Each finger of an underwater gripper is a sandwich of two plates with a rubber pad and links between them. Design the rear plate.

Datum: x forward, y away from the gripper's middle line, jaws shut.
- Four steel sleeves, 6 mm outside, 3.1 mm bore and 8.2 mm long, are clamped between the plates. They sit at (62, 17) and (47.3, 41.1) for the links, and at (115, 6.5) and (108.5, 16) for the pad.
- The pad grips along y = 0, from x = 114.5 to 123; the plate must stay behind it there.
- The gripper's base, in the same plane, ends at x = 40 and slants back beyond y = 24.
- Nothing may stand out of the plate's outer face and catch on objects.
- Knock: 50 N at the pad, square to the plate or across it.
- Left and right fingers are mirror images. 50 a year, used in fresh water.

Nuts on the outer face would catch on whatever the finger lets go, so the plate itself is the nut. Its four holes are tapped M3, and screws from the other plate pull the sleeves tight. At 3 mm it gives six turns of thread.

It is flat 5052 sheet, cut by laser, then drilled and tapped in a jig. With nothing on either face to make it handed, one plate turned over serves the other finger.

The outline joins the link pivots to the pad and stays about 1.5 mm behind the gripping edge, so rubber touches first. At its neck, near x = 85, the plate is about 15 mm wide. A 50 N knock square to it, 35 mm further out along the slanting plate, gives 1750 / 22.5 = 78 MPa even if this plate takes it alone; 5052-H32 yields near 190 MPa. A small three-cornered window lies between the link pivots and the neck.

CAD program (build123d, mm):

```python
"""Finger back plate."""

import math
from build123d import *

SHEET = 3
MODULE = 2
TEETH = 17
CRANK_AT = (24, MODULE * TEETH / 2)
CRANK_L = 38
IDLER_AT = (14, 34)
IDLER_L = 34
IDLER_ANGLE = 12
KNUCKLE = (CRANK_AT[0] + CRANK_L, CRANK_AT[1])
ELBOW = (IDLER_AT[0] + IDLER_L * math.cos(math.radians(IDLER_ANGLE)), IDLER_AT[1] + IDLER_L * math.sin(math.radians(IDLER_ANGLE)))
FINGER = [(58.5, 10, 5), (69, 12, 5), (77, 26, 12), (100, 19, 24), (113, 1.5, 2), (123, 1.5, 2.5), (106, 34, 45), (36.5, 50, 5.5)]
FINGER_WINDOW = [(63, 26, 1.5), (72, 34, 1.5), (56, 37.5, 1.5)]
PAD_HOLES = ((115, 6.5), (108.5, 16))


def corner(a, b, c, r):
    """Start, middle and end of the arc that rounds the corner b."""
    u, v = (a - b).normalized(), (c - b).normalized()
    half = math.radians(u.get_angle(v)) / 2
    return b + u * (r / math.tan(half)), b + (u + v).normalized() * (r / math.sin(half) - r), b + v * (r / math.tan(half))


def outline(points):
    """A face through corners (x, y, radius)."""
    spots = [Vector(x, y) for x, y, _ in points]
    bends = [corner(spots[k - 1], p, spots[(k + 1) % len(spots)], points[k][2]) for k, p in enumerate(spots)]
    with BuildSketch() as face:
        with BuildLine():
            for k, (start, middle, end) in enumerate(bends):
                if (start - bends[k - 1][2]).length > 1e-6:
                    Line(bends[k - 1][2], start)
                if points[k][2]:
                    ThreePointArc(start, middle, end)
        make_face()
    flat = face.sketch.face()
    return flat if flat.normal_at().Z > 0 else -flat


FINGER_HOLES = [KNUCKLE, ELBOW, *PAD_HOLES]
hole = 3

with BuildPart() as finger:
    with BuildSketch():
        add(outline(FINGER))
        add(outline(FINGER_WINDOW), mode=Mode.SUBTRACT)
        with Locations(*FINGER_HOLES):
            Circle(hole / 2, mode=Mode.SUBTRACT)
    extrude(amount=SHEET)

result = finger.part
```
